The hose of a suction pool cleaner plugs onto this pipe, which must turn so that the hose doesn't wind up. Heights are from the bearing washer's top face.

- Washer: bore Ø33.4, outside Ø50.2. Suction presses the pipe onto it with up to 51 N.
- A nut surrounds its foot: Ø47.4 at the washer, with ribs whose lower ends are at 3.4 mm and reach in to Ø39.7. They must hold the pipe in when the cleaner is lifted by its hose, 40 N. The nut's mouth, at 40.5 mm, is Ø38.7.
- Hose cuff: soft, socket Ø38.6, tapering 1° over 45 mm; pushed on by hand, must stay on.
- A second pipe, Ø28, stands inside up to 149.5 mm. Keep at least 150 mm² free round it, open to the hose above its end.
- Pool water and sun; 50,000 a year.

Three fits set this pipe: a flange that turns, a tip that grips and a bore that leaves room.

The flange is 46.4 mm across and 3 mm thick at its root, which leaves 0.45 mm of end play under the nut's ribs. It always turns freely, yet can't pull out.

The outside is 38.1 mm. Near the tip, where the cuff's socket has narrowed to about 37.2 mm, the pipe stretches it. Four serrations, 6 mm apart and 0.8 mm deep, slope toward the tip to let the hose on, and the three steps between them bite when it is pulled.

The pipe is 165 mm long, so it ends 16 mm past the inner pipe and the gap between them opens into the hose. Two cores meet half-way, and the bore tapers from 33.4 mm at the ends to 31.8 mm. Even there, 179 mm² stays free.

I mould it in ASA, which is stiff and stands the sun.

The part in FreeCAD (millimetres):

```python
"""Outer pipe. The swivel. The soft cuff of a 38 mm sectional pool hose stretches over its serrated tip, whose lands have the full 38.1 mm.
Z runs up the pipe toward the hose; the bearing washer's top face is at z = 210.5."""

import math
import FreeCAD as App
import Part
from FreeCAD import Vector

CORE_DRAFT = math.tan(math.radians(0.55))
PLAY = 0.2
NECK_TOP = 208.5
WASHER_THICK = 2
WASHER_TOP, SWIVEL_FLANGE_R, SWIVEL_FLANGE = NECK_TOP + WASHER_THICK, 23.2, 3
PIPE_R, PIPE_BORE_R = 38.1 / 2, 16.7  # the male end for a 38 mm (1 1/2 in) pool hose
PIPE_FROM, PIPE_TO = WASHER_TOP + PLAY, 376
SERRATIONS, SERRATION_PITCH, SERRATION_DEPTH = 4, 6, 0.8


def cored(bore_r, start, end):
    """A pipe's bore from end to start: two cores that taper and meet half-way."""
    return [(bore_r, end), (bore_r - (end - start) / 2 * CORE_DRAFT, (start + end) / 2), (bore_r, start)]


top = PIPE_FROM + SWIVEL_FLANGE
skin = [(SWIVEL_FLANGE_R, PIPE_FROM), (SWIVEL_FLANGE_R, top - 0.25), (PIPE_R, top)]
for k in range(SERRATIONS, 0, -1):
    at = PIPE_TO - k * SERRATION_PITCH
    if k < SERRATIONS:  # the lowest land is one with the pipe's side
        skin.append((PIPE_R, at))
    skin += [(PIPE_R, at + SERRATION_PITCH / 2), (PIPE_R - SERRATION_DEPTH, at + SERRATION_PITCH)]

points = [Vector(0, r, z) for r, z in skin + cored(PIPE_BORE_R, PIPE_FROM, PIPE_TO)]
profile = Part.Face(Part.makePolygon(points + points[:1]))
pipe = profile.revolve(Vector(0, 0, 0), Vector(0, 0, 1), 360)

result = pipe
Part.show(result)
```
